Closing the rear of a hose-proof servo motor, the end bell carries the floating rear bearing (47 x 14 mm, front face at the housing joint, 160 N radial, with a wave spring needing 2 mm behind it) and a resolver stator of 52.4 mm seated 24 mm behind that joint. From the same face and the axis, the housing has a 115 mm square outline with 18 mm corner notches, a 101 mm register, M5 threads at (±30.5, ±49.3) and a dowel at (20, -51); a terminal box joins at 63 mm with a 98 mm spigot 9 mm long, screws at (±49.3, ±30.5) and a like dowel. Three M3 clamps sit on a 59.2 mm circle at 30, 150 and 270 degrees, two lead grommets need 9.5 mm holes in a 6 mm wall at radius 38 mm, 225 and 315 degrees, an M4 earth screw goes on top, and 1,000 are made a year.

Two deep hollows round two bosses suit a casting, and at 1,000 a year a gravity die in A356 is reasonable. The outside narrows rearward by 1.5 degrees and the cored faces have 2 degrees of draft.

One 6 mm web, from 18 to 24 mm, does three jobs: it ties the bosses to the shell, gives the grommets their wall and forms the resolver's shoulder. The bearing boss leaves 6 mm of wall round a seat machined to 47.02 mm, so the outer ring can slide. The seat runs to 16 mm deep, which gives the spring its 2 mm. Three lugs on the resolver boss hold the clamp threads.

Housing screws and box screws use different lobes beside the notches, so each set has its own metal. The housing screws' heads sink 13 mm and lie under the box. All of them stay outside the O-ring on the front spigot. A 10 mm spot face gives the earth screw bare metal. It is about 1 mm deep and runs out sideways into the nearer notch, 10 mm wide and at the same depth. In a closed pocket, the tongue of an earth wire's ring terminal would have to pass the rim 5 mm from the screw's axis, so it would catch on the paint there and the ring could not lie flat. The run-out still leaves 3.3 mm of metal over the housing screw's hole.

The part in build123d (millimetres):

```python
"""End bell."""

import math
from build123d import *

BODY, NOTCH, NOTCH_R, EDGE_R = 115, 18, 5, 1.5
GROOVES, GROOVE_W, GROOVE_DEPTH, GROOVE_R = (21.3, 29), 1.5, 1.5, 0.4
BELL_L = 63
BELL_DRAFT = 1.5
STUD_X, STUD_Z, STUD_SPOT_D, STUD_SPOT = -24, 44, 10, 1  # outside earthing screw, on the end bell
REGISTER_D, REAR_REGISTER_D, SPIGOT_L, SPIGOT_PLAY, LEAD_IN = 98, 101, 9, 0.08, 0.5  # H8/f7
GLAND_DEPTH = 1.5
GLAND_W = 2.8
GLAND_AT = 3
DOWEL_XY, DOWEL_D, DOWEL_L, DOWEL_SLIP = (20, -51), 3, 10, 3.3
LOBE = (30.5, 49.3)
LOBE_BORE = 9
BELL_SINK = 13
PITCH = {3: 0.5, 4: 0.7, 5: 0.8, 6: 1}
CLEARANCE = {3: 3.4, 4: 4.5, 5: 5.5}
TAP_DEPTH = {3: 8, 4: 10, 5: 15}
STUD_TAP_DEPTH = 8
DRILL_POINT = 140
REAR_BEARING = (20, 47, 14)
FLOAT_PLAY, SPRING_GAP = 0.02, 2
CORE_DRAFT, CAST_R = 2, 1.5
WEB_Z, WEB_T, BELL_MOUTH_D, BELL_ROOM_D, BELL_BORE = 18, 6, 92, 92.4, 38
BEARING_BOSS_D, BEARING_BOSS_Z, RESOLVER_BOSS_D, RESOLVER_BOSS_Z, LUG_D = 59, -1, 60.6, 38, 8.6
RESOLVER_D = 52.4
RESOLVER_PLAY = 0.03
CLAMP_CIRCLE = 59.2
CLAMP_ANGLE = 30
POWER_WAY = 225
SIGNAL_WAY = 315
BELL_WAY_R = 38
GROMMET_HOLE = 9.5


def slope(degrees):
    return math.tan(math.radians(degrees))


def polar(radius, degrees):
    return radius * math.cos(math.radians(degrees)), radius * math.sin(math.radians(degrees))


def spun(point, degrees):
    """The point turned about the motor's axis."""
    c, s = polar(1, degrees)
    return (point[0] * c - point[1] * s, point[0] * s + point[1] * c, *point[2:])


CORNERS = ((1, 1), (-1, 1), (-1, -1), (1, -1))
BELL_SCREWS = [(i * LOBE[0], j * LOBE[1]) for i, j in CORNERS]
BOX_SCREWS = [(i * LOBE[1], j * LOBE[0]) for i, j in CORNERS]
CLAMP_SCREWS = [polar(CLAMP_CIRCLE / 2, CLAMP_ANGLE + 120 * k) for k in range(3)]
BELL_WAYS = [polar(BELL_WAY_R, a) for a in (POWER_WAY, SIGNAL_WAY)]


def outline(points, plane=Plane.XY):
    """A sketch through points (x, y) or (x, y, corner radius)."""
    with BuildSketch(plane) as sketch:
        Polygon(*[p[:2] for p in points], align=None)
        for radius in {p[2] for p in points if len(p) > 2}:
            corners = [p[:2] for p in points if p[2:] == (radius,)]
            fillet([v for v in sketch.vertices() if any(math.dist((v.X, v.Y), c) < 1e-5 for c in corners)], radius)
    return sketch.sketch


def half_section(points):
    """A sketch through points (radius, z), to be revolved."""
    return outline(points, Plane.XZ)


def drill_depth(size, depth):
    """How deep the tap drill goes under a thread of this depth."""
    return depth + 3 * PITCH[size]


def blind_hole(d, depth, size=None):
    """A drilled hole from z = 0 downward; with size, it is tapped to this depth."""
    wall = [(size / 2, 0), (size / 2, -depth), (d / 2, -depth)] if size else [(d / 2, 0)]
    end = drill_depth(size, depth) if size else depth
    with BuildPart() as hole:
        revolve(half_section([(0, 0), *wall, (d / 2, -end), (0, -end - d / 2 / slope(DRILL_POINT / 2))]), Axis.Z)
    return hole.part


def tapped_hole(size, depth=None):
    return blind_hole(size - PITCH[size], depth or TAP_DEPTH[size], size)


def on_rear(z, points):
    return [Location((x, y, z)) for x, y in points]


def on_front(z, points):
    return [Location((x, y, z), (180, 0, 0)) for x, y in points]


def body_points(inset=0, grooved=False):
    """The body's notched square, anticlockwise."""
    flat, ledge = BODY / 2 - inset, BODY / 2 - NOTCH - inset
    side = [(flat, -ledge, EDGE_R)]
    for middle in sorted(s * g for g in GROOVES for s in (-1, 1)) if grooved else ():
        low, high, floor = middle - GROOVE_W / 2, middle + GROOVE_W / 2, flat - GROOVE_DEPTH
        side += [(flat, low, GROOVE_R), (floor, low, GROOVE_R), (floor, high, GROOVE_R), (flat, high, GROOVE_R)]
    side += [(flat, ledge, EDGE_R), (ledge, ledge, NOTCH_R)]
    return [spun(p, 90 * k) for k in range(4) for p in side]


def bell_inset(z):
    return z * slope(BELL_DRAFT)


def spigot_points(register, face, way):
    """From the joint face to the tip of a spigot with its O-ring groove; way is 1 to the rear, -1 to the front."""
    r, root = (register - SPIGOT_PLAY) / 2, register / 2 - GLAND_DEPTH
    steps = [(r, 0), (r, GLAND_AT), (root, GLAND_AT), (root, GLAND_AT + GLAND_W), (r, GLAND_AT + GLAND_W), (r, SPIGOT_L - LEAD_IN), (r - LEAD_IN, SPIGOT_L)]
    return [(radius, face + way * z) for radius, z in steps]


def register_mouth(d, face, way):
    """The 20 degree lead-in that eases an O-ring into a register; way points into the bore."""
    return [(d / 2 + 0.55, face), (d / 2, face + way * 1.5)]


def bell_pockets(stock=0):
    """The two cored hollows of the end bell, each round its boss."""
    lean, web_back = slope(CORE_DRAFT), WEB_Z + WEB_T
    mouth, top = -SPIGOT_L - stock, BELL_L + stock
    front = [(0, mouth), (BELL_MOUTH_D / 2 + stock * lean, mouth), (BELL_MOUTH_D / 2 - (SPIGOT_L + WEB_Z) * lean, WEB_Z, CAST_R),
             (BEARING_BOSS_D / 2 + (WEB_Z - BEARING_BOSS_Z) * lean, WEB_Z, CAST_R), (BEARING_BOSS_D / 2 - stock * lean, BEARING_BOSS_Z - stock), (0, BEARING_BOSS_Z - stock)]
    rear = [(0, RESOLVER_BOSS_Z + stock), (RESOLVER_BOSS_D / 2 - stock * lean, RESOLVER_BOSS_Z + stock),
            (RESOLVER_BOSS_D / 2 + (RESOLVER_BOSS_Z - web_back) * lean, web_back, CAST_R), (BELL_ROOM_D / 2, web_back, CAST_R),
            (BELL_ROOM_D / 2 + (top - web_back) * lean, top), (0, top)]
    return half_section(front), half_section(rear)


def bell_top(z):
    return BODY / 2 - bell_inset(z)


seat, resolver = (REAR_BEARING[1] + FLOAT_PLAY) / 2, (RESOLVER_D + RESOLVER_PLAY) / 2
spring_floor, web_back = REAR_BEARING[2] + SPRING_GAP, WEB_Z + WEB_T
with BuildPart() as bell:
    loft([outline(body_points(bell_inset(z)), Plane.XY.offset(z)) for z in (0, BELL_L)], ruled=True)
    revolve(half_section([(0, 0), *spigot_points(REAR_REGISTER_D, 0, -1), (0, -SPIGOT_L)]), Axis.Z)
    for pocket in bell_pockets():
        revolve(pocket, Axis.Z, mode=Mode.SUBTRACT)
    # Lugs for the resolver clamps
    with BuildSketch(Plane.XY.offset(web_back)):
        with Locations(*CLAMP_SCREWS):
            Circle(LUG_D / 2 + (RESOLVER_BOSS_Z - web_back) * slope(CORE_DRAFT))
    extrude(amount=RESOLVER_BOSS_Z - web_back, taper=CORE_DRAFT)
    # Bearing seat, resolver seat and the terminal box's register
    seats = [(0, BEARING_BOSS_Z), (seat + LEAD_IN, BEARING_BOSS_Z), (seat, BEARING_BOSS_Z + LEAD_IN), (seat, spring_floor), (BELL_BORE / 2, spring_floor),
             (BELL_BORE / 2, web_back), (resolver, web_back), (resolver, RESOLVER_BOSS_Z - 0.3), (resolver + 0.3, RESOLVER_BOSS_Z), (0, RESOLVER_BOSS_Z)]
    revolve(half_section(seats), Axis.Z, mode=Mode.SUBTRACT)
    register = [(0, BELL_L), *register_mouth(REGISTER_D, BELL_L, -1), (REGISTER_D / 2, BELL_L - SPIGOT_L - 1), (0, BELL_L - SPIGOT_L - 1)]
    revolve(half_section(register), Axis.Z, mode=Mode.SUBTRACT)
    # Screw holes, dowel holes and lead passages
    with Locations(*on_rear(BELL_L, BELL_SCREWS)):
        CounterBoreHole(CLEARANCE[5] / 2, LOBE_BORE / 2, BELL_SINK, BELL_L)
    with Locations(*on_rear(BELL_L, BOX_SCREWS)):
        add(tapped_hole(5), mode=Mode.SUBTRACT)
    with Locations(*on_rear(RESOLVER_BOSS_Z, CLAMP_SCREWS)):
        add(tapped_hole(3), mode=Mode.SUBTRACT)
    with Locations(*on_front(0, [DOWEL_XY])):
        add(blind_hole(DOWEL_SLIP, DOWEL_L / 2 + 1), mode=Mode.SUBTRACT)
    with Locations(*on_rear(BELL_L, [DOWEL_XY])):
        add(blind_hole(DOWEL_D, DOWEL_L / 2 + 1), mode=Mode.SUBTRACT)
    with Locations(*on_rear(web_back, BELL_WAYS)):
        Hole(GROMMET_HOLE / 2, WEB_T + 1)
    # Spot face and thread of the outside earthing screw; the face runs out into the notch, so that a ring terminal lies flat
    with Locations(Location((STUD_X, bell_top(STUD_Z) - STUD_SPOT, STUD_Z), (-90, 0, 0))):
        Cylinder(STUD_SPOT_D / 2, 2, align=(Align.CENTER, Align.CENTER, Align.MIN), mode=Mode.SUBTRACT)
        Box(BODY / 2 + STUD_X, STUD_SPOT_D, 2, align=(Align.MAX, Align.CENTER, Align.MIN), mode=Mode.SUBTRACT)
        add(tapped_hole(4, STUD_TAP_DEPTH), mode=Mode.SUBTRACT)

result = bell.part
```
